Two upright posts carry the shelves and the head of a serving robot, and this is one of them. It slips over a plug 21.6 x 89.8 mm and 50 long at its foot and takes another of that section, 30 long, at its top; the plugs' shoulders are 915 mm apart. Both plugs are milled to suit each batch of tube; the sizes given are for a tube at its nominal size. Measured from the lower end, the foot's plug has M6 threads toward the robot's middle at 12 and 38 mm, 32 mm either side of centre; the upper one has M4 threads in both narrow sides, 8 mm below the top. Shelf brackets bolt to the inner face with M5 at 282 and 576 mm, 28 mm either side of centre, and leads enter there through a 25 mm bushing at 80 mm. A leaning guest puts 24 N m fore and aft into each post; 300 a year.

Plugs at both ends and leads inside call for a box tube. I saw 6063-T6, 28 x 96 mm with 3 mm walls, to length and drill it. The inside, 22 x 90, leaves the plugs 0.2 and 0.1 mm a side. Extruded tube varies by more than that, so each batch is measured before its plugs are milled.

Strength doesn't set the wall: 24 N m on a section modulus of 15,160 mm3 is 1.6 MPa. The plugs do: with the same outside, a 2 mm wall would leave them 1.2 and 1.1 mm a side. There is no reaching inside for a nut, so the shelf bolts go into blind rivet nuts in 7 mm holes. M5 ones are sold for thinner sheet too; those used here grip 3 to 5.5 mm, to match the wall.

The foot's screws, the rivet nuts and the leads all use the inner wide face, so the outer face stays plain. The 25 mm lead hole sits on the face's centre line, where a fore-and-aft lean hardly stresses it. The top screws go through the narrow faces.

The model, in CadQuery:

```python
"""Post."""

import math
import cadquery as cq

CLEAR = {3: 3.4, 4: 4.5, 5: 5.5, 6: 6.6, 8: 9}
PLATE_T = 4  # thickness of the plate that the post's foot stands on
UPPER_Z = 208
UPPER_TOP = UPPER_Z + PLATE_T
POST_WAY = 25
HEIGHT = 1250
ARCH_X = 245  # outer face of a post
POST_T, POST_W, POST_WALL, POST_R = 28, 96, 3, 1
CROWN_X = 118
SLOPE = 34  # degrees, of the tubes that lead from the posts' tops to the head
KNEE_ANGLE, KNEE_R = 90 - SLOPE, 40
KNEE_Z = HEIGHT - (ARCH_X - CROWN_X) * math.tan(math.radians(SLOPE)) - KNEE_R * math.tan(math.radians(KNEE_ANGLE / 2))
KNEE_SCREW = 8
FOOT_T = 16
POST_Z = UPPER_TOP + FOOT_T
POST_L = KNEE_Z - POST_Z
FOOT_SCREWS = [(y, z) for y in (-32, 32) for z in (12, 38)]  # z above the post's lower end
POST_WAY_Z = 80
SHELF_Z = (534, 828)
SHELF_T = 3
BEARER_T = 3
BEARER_SCREW_Y, BEARER_SCREW_Z, RIVET_HOLE = 28, 18, 7
BEARER_SCREWS = [(side * BEARER_SCREW_Y, z - SHELF_T - BEARER_T - BEARER_SCREW_Z - POST_Z) for z in SHELF_Z for side in (-1, 1)]

tube = (
    cq.Workplane("XY")
    .rect(POST_T, POST_W)
    .extrude(POST_L)
    .edges("|Z")
    .fillet(POST_R)
    .faces(">Z")
    .workplane()
    .rect(POST_T - 2 * POST_WALL, POST_W - 2 * POST_WALL)
    .cutBlind(-POST_L)
)

# holes through the wall at -x only
post = (
    tube.copyWorkplane(cq.Workplane("YZ", origin=(-POST_T / 2, 0, 0)))
    .pushPoints(FOOT_SCREWS)
    .circle(CLEAR[6] / 2)
    .cutBlind(POST_WALL)
    .pushPoints(BEARER_SCREWS)
    .circle(RIVET_HOLE / 2)
    .cutBlind(POST_WALL)
    .pushPoints([(0, POST_WAY_Z)])
    .circle(POST_WAY / 2)
    .cutBlind(POST_WALL)
)

# knee screws, through both narrow walls
knee_screws = (
    cq.Workplane("XZ", origin=(0, 0, POST_L - KNEE_SCREW))
    .circle(CLEAR[4] / 2)
    .extrude(POST_W, both=True)
)

result = post.cut(knee_screws)
```
